- Outer tube of a small joint's motor; it joins the front plate to the rear cover and sheds the stator's heat. Heights run from its rear end.
- Rear cover: 42.96 mm spigot, 5.5 mm long, with M2 threads at 30, 150 and 270°, 3 mm up. Its screws have 3.8 mm countersunk heads, which may not stand out.
- Front plate: 42.96 mm spigot, 5.2 mm long, whose shoulder is at 40.5 mm. Both neighbours' rims are 46 mm across.
- A stator support, 42.96 mm across, slides in from the rear and stands from 12 to 15 mm.
- Support and front plate each carry a 2 mm pin at 300°, reaching 22.0 mm radius, which must stop them turning.
- A 41.6 mm rotor spins inside.
- Motor reaction 0.3 N m; surroundings 52 mm across; dry, up to 65 °C.
- 1,500 a year.

The torque is small, so fits and heat decide this tube. I turn it from 6061 aluminium tube, 46 mm outside to sit flush with both rims and 43 mm inside. That leaves a 1.5 mm wall, 0.02 mm of slip a side on the spigots and 0.7 mm round the rotor.

Both pins stand at the same angle, so one groove serves them. It is 2.04 mm wide and runs the full length, which lets a keyway broach pass straight through and lets the stator support slide in along it. Its bottom is at 22.1 mm radius, 0.1 mm beyond the pins, and leaves 0.9 mm of wall.

Three countersunk holes take the rear screws. At 4.3 mm across they sink the heads below the surface, and they use 1.05 mm of the wall. The front end has no screws and is bonded to its spigot. Chamfers of 0.3 mm lead the spigots in. The outside is anodised black.

CAD program (CadQuery, mm):

```python
"""Motor sleeve."""

import cadquery as cq

BODY_D = 46
SLEEVE_L = 40.5
SMALL_CLEAR = 2.2
CSK_D = 4.3
REAR_ROW, REAR_ROW_UP = 3, 3  # radial screws above the rear cover's rim
EDGE, LEAD = 0.2, 0.3  # broken edge, lead-in chamfer
SLIP = 0.04
SPIGOT_D = 43
PIN_D = 2
GROOVE_R = 22.1
GROOVE_ANGLE = 300


def spaced(count, start=0):
    return [start + k * 360 / count for k in range(count)]


REAR_ROW_ANGLES = spaced(REAR_ROW, 30)
SLEEVE_OUTLINE = [
    (SPIGOT_D / 2, LEAD),
    (SPIGOT_D / 2 + LEAD, 0),
    (BODY_D / 2 - EDGE, 0),
    (BODY_D / 2, EDGE),
    (BODY_D / 2, SLEEVE_L - EDGE),
    (BODY_D / 2 - EDGE, SLEEVE_L),
    (SPIGOT_D / 2 + LEAD, SLEEVE_L),
    (SPIGOT_D / 2, SLEEVE_L - LEAD),
]


def radial(radius, angles, z):
    """Places round the axis whose z points outward."""
    return [
        cq.Location((0, 0, 0), (0, 0, 1), a) * cq.Location((radius, 0, z), (0, 1, 0), 90)
        for a in angles
    ]


sleeve = cq.Workplane("XZ").polyline(SLEEVE_OUTLINE).close().revolve(360, (0, 0, 0), (0, 1, 0))

# groove for the clocking pins
groove = (
    cq.Workplane("XY")
    .box(GROOVE_R, PIN_D + SLIP, SLEEVE_L, centered=(False, True, False))
    .rotate((0, 0, 0), (0, 0, 1), GROOVE_ANGLE)
)
sleeve = sleeve.cut(groove)

sleeve = (
    sleeve.copyWorkplane(cq.Workplane("XY"))
    .pushPoints(radial(BODY_D / 2, REAR_ROW_ANGLES, REAR_ROW_UP))
    .cskHole(SMALL_CLEAR, CSK_D, 90, depth=3)
)

result = sleeve
```
